We need a guide that leads a battery pack into a drone from the tail, stops it and holds its electrical socket. Two per aircraft, 400 a year.

Datum: the pack's front face when home (y 0, aft positive), its centre line, and the top of the floor frame (z 0).

- Pack: 66 wide, 104 high, 340 long, 4 kg, pushed in by hand without sight of the rail. Its long edges are rounded by 4 and its front edges chamfered by 2. A groove 10 wide and 2.5 deep along the centre line of its underside clears the frame screws' heads, and two recesses in its front, 8 in diameter and 2.5 deep, clear those of the socket's screws.
- Frame: M3 threads on the centre line at y 41, 170 and 280. It ends at y 314; behind it the hull's floor is at z −8.
- Plate above: underside at z 110, 2.5 thick, with a slot of 13 × 1.8 centred at y −0.75.
- Socket: centre at z 40, its nose 28.2 × 18 pointing aft through the guide; two M3, 42 apart.
- Room: 80 wide; the hull's tail wall is at y 364.

A hard landing presses the pack down with 250 N; take the same forwards. The bay is dry.

One bent sheet can do all three jobs. I take 1.5 mm 5052-H32, laser-cut and folded, as it bears an inner radius of one thickness.

The trough is 66.6 mm wide inside, 0.3 mm of play a side, with walls 16 mm high. At the tail a ramp drops 4 mm and two side flares open 3 mm each, so the pack finds its way in.

In front the sheet turns up into the stop. Flanges 10.75 mm deep stiffen it, and a 12 mm tongue stands in the slot of the plate above. The 250 N forwards is thus held at top and bottom; without the tongue the upright would be a cantilever 104 mm high.

The stop has a window of 29.5 × 19 mm for the socket's nose and two 3.4 mm holes for its screws. Three openings in the floor, one behind each frame screw, and a round one in the stop save weight.

CAD program (build123d, mm):

```python
"""Battery rail. A ramp and two flares gather the pack. It stops on the flanged upright, whose tongue stands in the plate above.
The program's y 0 lies 120 aft of the brief's datum, the pack's front face."""

from build123d import *

def both(*points):
    """The points and their mirror images across x = 0."""
    return [(side * p[0], *p[1:]) for p in points for side in (1, -1)]


CLEAR = {2: 2.4, 2.5: 2.9, 3: 3.4, 4: 4.5, 5: 5.5}  # ISO 273 medium
RAIL_T = 1.5
PACK_W = 66
PACK_H = 104
PACK_Y = -120
PACK_PLAY = 0.3
RAIL_Y0, RAIL_Y1, RAIL_SCREW_Y, TONGUE_W = PACK_Y - RAIL_T, 221, (-79, 50, 160), 12
DOCK_Z, DOCK_PITCH = 40, 42
PILLAR_L = 110
CUT = Mode.SUBTRACT


def outline(points, radius=0, plane=Plane.XY):
    """A polygon with rounded corners, on a plane."""
    with BuildSketch(plane) as sketch:
        turning = sum(a[0] * b[1] - a[1] * b[0] for a, b in zip(points, [*points[1:], points[0]]))
        Polygon(*(points if turning > 0 else points[::-1]), align=None)
        if radius:
            fillet(sketch.vertices(), radius)
    return sketch.sketch


def mirrored(half):
    return [*half, *[(-x, y) for x, y in reversed(half)]]


def rods(points, diameter, z0, z1, plane=Plane.XY):
    """Cylinders square to a plane, for bosses and holes."""
    with BuildPart() as part:
        with BuildSketch(plane.offset(z0)):
            with Locations(*points):
                Circle(diameter / 2)
        extrude(amount=z1 - z0)
    return part.part


def oval(width, height, radius, z0, z1):
    with BuildPart() as part:
        with BuildSketch(Plane.XY.offset(z0)):
            RectangleRounded(width, height, radius)
        extrude(amount=z1 - z0)
    return part.part


def bent_strip(points, thickness, plane):
    """The section of bent sheet about its middle line; the inner radius is one thickness."""
    with BuildSketch(plane) as sketch:
        with BuildLine():
            middle = FilletPolyline(*points, radius=1.5 * thickness)
        path = Wire(middle.edges())
        across = (path % 0).cross(Vector(0, 0, thickness / 2))
        add(Shell.sweep(Edge.make_line(path @ 0 - across, path @ 0 + across), path).faces())
    return sketch.sketch


RAIL_W = PACK_W + 2 * (PACK_PLAY + RAIL_T)

half, mid, mouth, face = (RAIL_W - RAIL_T) / 2, RAIL_T / 2, RAIL_Y1 + 3, RAIL_Y0 + RAIL_T / 2
with BuildPart() as part:
    extrude(bent_strip([(-half, 16), (-half, mid), (half, mid), (half, 16)], RAIL_T, Plane.XZ.offset(-RAIL_Y1)), RAIL_Y1 - RAIL_Y0 - 8, dir=(0, -1, 0))
    extrude(bent_strip([(RAIL_Y1, mid), (mouth, mid), (mouth + 11, mid - 4)], RAIL_T, Plane.YZ), 27, both=True)
    for side in (1, -1):
        extrude(bent_strip([(side * half, RAIL_Y1), (side * half, mouth), (side * (half + 3), mouth + 10)], RAIL_T, Plane.XY.offset(5)), 11, dir=(0, 0, 1))
    extrude(bent_strip([(RAIL_Y0 + 8, mid), (face, mid), (face, 16)], RAIL_T, Plane.YZ), 27, both=True)
    extrude(bent_strip(mirrored([(29.5, face - 10), (29.5, face)]), RAIL_T, Plane.XY.offset(16)), PACK_H - 16, dir=(0, 0, 1))
    extrude(outline(mirrored([(TONGUE_W, PACK_H), (TONGUE_W / 2, PILLAR_L - 1), (TONGUE_W / 2, PILLAR_L + 3), (TONGUE_W / 2 - 2, PILLAR_L + 5)]), plane=Plane.XZ.offset(-PACK_Y)), RAIL_T)
    add(rods([(0, y) for y in RAIL_SCREW_Y], CLEAR[3], 0, RAIL_T), mode=CUT)
    for y0, y1 in zip(RAIL_SCREW_Y, [*RAIL_SCREW_Y[1:], RAIL_Y1]):
        with Locations((0, (y0 + y1) / 2)):
            add(oval(38, y1 - y0 - 20, 12, 0, RAIL_T), mode=CUT)
    with Locations(Plane((0, RAIL_Y0, DOCK_Z), (1, 0, 0), (0, 1, 0))):
        add([oval(29.5, 19, 2, 0, RAIL_T), rods(both((DOCK_PITCH / 2, 0)), CLEAR[3], 0, RAIL_T), rods([(0, -38)], 32, 0, RAIL_T)], mode=CUT)

result = part.part
```
